- Joins a gripper's upright bracket to a robot's tool flange. Datum: the flange's face, z = 0, on its axis.
- Flange above: four M6 threads, 8.5 mm deep, on a 50 mm circle at 45°; a 6 mm dowel hole, 6 mm deep, at (0, −25); a centring recess 31.5 mm across and 6 mm deep.
- Bracket below: 9 mm thick in x and 40 mm wide in y, its middle at x = 29.5. Its top has M4 threads 11 mm deep at y = −10, 0 and 10, and 3 mm dowels at y = ±16 that stand 3 mm proud.
- The gripper's top is at z = −18, so this piece must stay above that.
- The bracket is fitted first; the flange screws are then driven from below.
- Load: 5 kg in all, up to 190 mm from the flange, in any direction.
- 1,500 a year, in workshop air with some coolant.

Two screw patterns have to share one plate, with heads on opposite sides. The M6 heads are sunk 6 mm from below, and the M4 heads 4.5 mm from above, where the flange would otherwise hit them. A thickness of 11 mm leaves 5 mm under the M6 heads and 6.5 mm under the M4 ones, and stays 7 mm clear of the gripper.

The M6 counterbores end at x = 23.2 and the bracket starts at 25, so a driver still reaches them once the bracket is on.

A boss of 31.46 mm, 4 mm high, centres the plate in the flange, and a pressed 6 mm dowel clocks it. The bracket's two dowels would fight a pair of tight holes. One gets a hole and the other a slot that points at the first, with 0.25 mm of float each way.

The plate is milled from 6061-T6, 72 × 64 mm, boss and all in one piece, then tumbled and anodised.

The part in build123d (millimetres):

```python
"""Gripper plate."""

import math
from typing import NamedTuple
from build123d import *

SLIP = 0.04  # off a pilot or spigot
LEAD = 0.5  # lead-in chamfer
DOWEL_FLOAT = 0.25  # each way, along the slot of a dowel that only clocks
PITCH = {2: 0.4, 2.5: 0.45, 3: 0.5, 4: 0.7, 5: 0.8, 6: 1, 8: 1.25, 10: 1.5, 12: 1, 16: 1.5, 20: 1.5}  # fine from M12 on
CLEAR = {2: 2.4, 2.5: 2.9, 3: 3.4, 4: 4.5, 5: 5.5, 6: 6.6, 8: 9, 10: 11}


class Holes(NamedTuple):
    """Like holes in one face. kind: drill, tap or ream. head and sink: a counterbore; head alone: a countersink."""

    spots: list
    d: float
    depth: float
    kind: str = "drill"
    head: float = 0
    sink: float = 0


class Slot(NamedTuple):
    """A short round-ended slot in one face; ends: the centres of its two arcs."""

    ends: list
    w: float
    depth: float


def polar(r, angle):
    return r * math.cos(math.radians(angle)), r * math.sin(math.radians(angle))


def circle_of(d, count, start=None):
    """Evenly spaced points on a circle; they straddle the x axis unless a start is given."""
    return [polar(d / 2, (180 / count if start is None else start) + 360 * k / count) for k in range(count)]


def from_below(holes):
    """The same holes, for the face that meets theirs: y changes sign."""
    return holes._replace(spots=[(x, -y) for x, y in holes.spots])


def dowel_slot(hole, datum=(0, 0)):
    """A slot in place of a dowel's hole. It points at the pilot or dowel that centres the piece, so that their distance may scatter."""
    middle = Vector(hole.spots[0])
    step = (middle - Vector(datum)).normalized() * DOWEL_FLOAT
    return Slot([middle - step, middle + step], hole.d + SLIP, hole.depth)


ISO_RECESS = 31.5
ISO_TAPS = Holes(circle_of(50, 4), 6, 8.5, "tap")
ISO_DOWEL = Holes([polar(25, 90)], 6, 6, "ream")
GRIP_PLATE_X, GRIP_PLATE_W, GRIP_PLATE_T, GRIP_PILOT_H = (-38, 34), 64, 11, 4
CHEEK_T = 9
CHEEK_X = GRIP_PLATE_X[1] - CHEEK_T / 2
CHEEK_TAPS = Holes([(0, -10), (0, 0), (0, 10)], 4, 11, "tap")
CHEEK_DOWELS = Holes([(0, -16), (0, 16)], 3, 4, "ream")  # to the plate
GRIP_CHEEK_DOWELS = [CHEEK_DOWELS._replace(spots=[(CHEEK_X, y)]) for _, y in CHEEK_DOWELS.spots]
GRIP_CHEEK_SLOT = dowel_slot(GRIP_CHEEK_DOWELS[1], *GRIP_CHEEK_DOWELS[0].spots)  # the plate takes one dowel in a hole, the other in a slot
GRIP_PLATE_HOLES = Holes(ISO_TAPS.spots, CLEAR[6], GRIP_PLATE_T, head=11, sink=6)
GRIP_CHEEK_HOLES = Holes([(CHEEK_X, y) for _, y in CHEEK_TAPS.spots], CLEAR[4], GRIP_PLATE_T, head=7.5, sink=4.5)
UNDER = (Align.CENTER, Align.CENTER, Align.MAX)


def below(z):
    return Plane((0, 0, z), x_dir=(1, 0, 0), z_dir=(0, 0, -1))


def broken(profile):
    """The corners (r, z) of a half section; one with a third number is chamfered by it."""
    points = []
    for k, (r, z, *edge) in enumerate(profile):
        for other in (profile[k - 1], profile[(k + 1) % len(profile)]) if edge else ():
            part = edge[0] / math.dist((r, z), other[:2])
            points.append((r + (other[0] - r) * part, z + (other[1] - z) * part))
        if not edge:
            points.append((r, z))
    return points


def turn(profile, mode=Mode.ADD):
    """Revolves a half section about z in the part being built."""
    with BuildSketch(Plane.XZ) as half:
        Polygon(*broken(profile), align=None)
    revolve(half.sketch, Axis.Z, mode=mode)


def drill(faces, *sets):
    """Cuts holes into the part being built, from one face or from several."""
    for h in sets:
        with Locations(*(faces if isinstance(faces, list) else [faces])), Locations(*h.spots):
            Cylinder(h.d / 2, h.depth, align=UNDER, mode=Mode.SUBTRACT)
            if h.kind == "tap":
                Cylinder((h.d - PITCH[h.d]) / 2, h.depth + 2 * PITCH[h.d], align=UNDER, mode=Mode.SUBTRACT)
            if h.sink:
                Cylinder(h.head / 2, h.sink, align=UNDER, mode=Mode.SUBTRACT)
            elif mouth := h.head or (h.d + 0.6) * (h.kind == "ream"):
                Cone(h.d / 4, mouth / 2, mouth / 2 - h.d / 4, align=UNDER, mode=Mode.SUBTRACT)


def cut_dowel_slot(face, slot):
    """Cuts a dowel's slot and its lead-in into the part being built."""
    for width, depth, taper in ((slot.w, slot.depth, 0), (slot.w + 0.6, 0.5, 45)):
        with BuildSketch(face) as outline:
            SlotCenterPoint((slot.ends[0] + slot.ends[1]) / 2, slot.ends[1], width)
        extrude(outline.sketch, -depth, taper=taper, mode=Mode.SUBTRACT)


GRIP_DOWEL = from_below(ISO_DOWEL)._replace(depth=GRIP_PLATE_T)

with BuildPart() as plate:
    with BuildSketch(), Locations((sum(GRIP_PLATE_X) / 2, 0)):
        RectangleRounded(GRIP_PLATE_X[1] - GRIP_PLATE_X[0], GRIP_PLATE_W, 2)
    extrude(amount=-GRIP_PLATE_T)
    turn([(0, 0), ((ISO_RECESS - SLIP) / 2, 0), ((ISO_RECESS - SLIP) / 2, GRIP_PILOT_H, LEAD), (0, GRIP_PILOT_H)])
    drill(below(-GRIP_PLATE_T), GRIP_PLATE_HOLES, GRIP_CHEEK_DOWELS[0])
    cut_dowel_slot(below(-GRIP_PLATE_T), GRIP_CHEEK_SLOT)
    drill(Plane.XY, GRIP_CHEEK_HOLES, GRIP_DOWEL)

result = plate.part
```
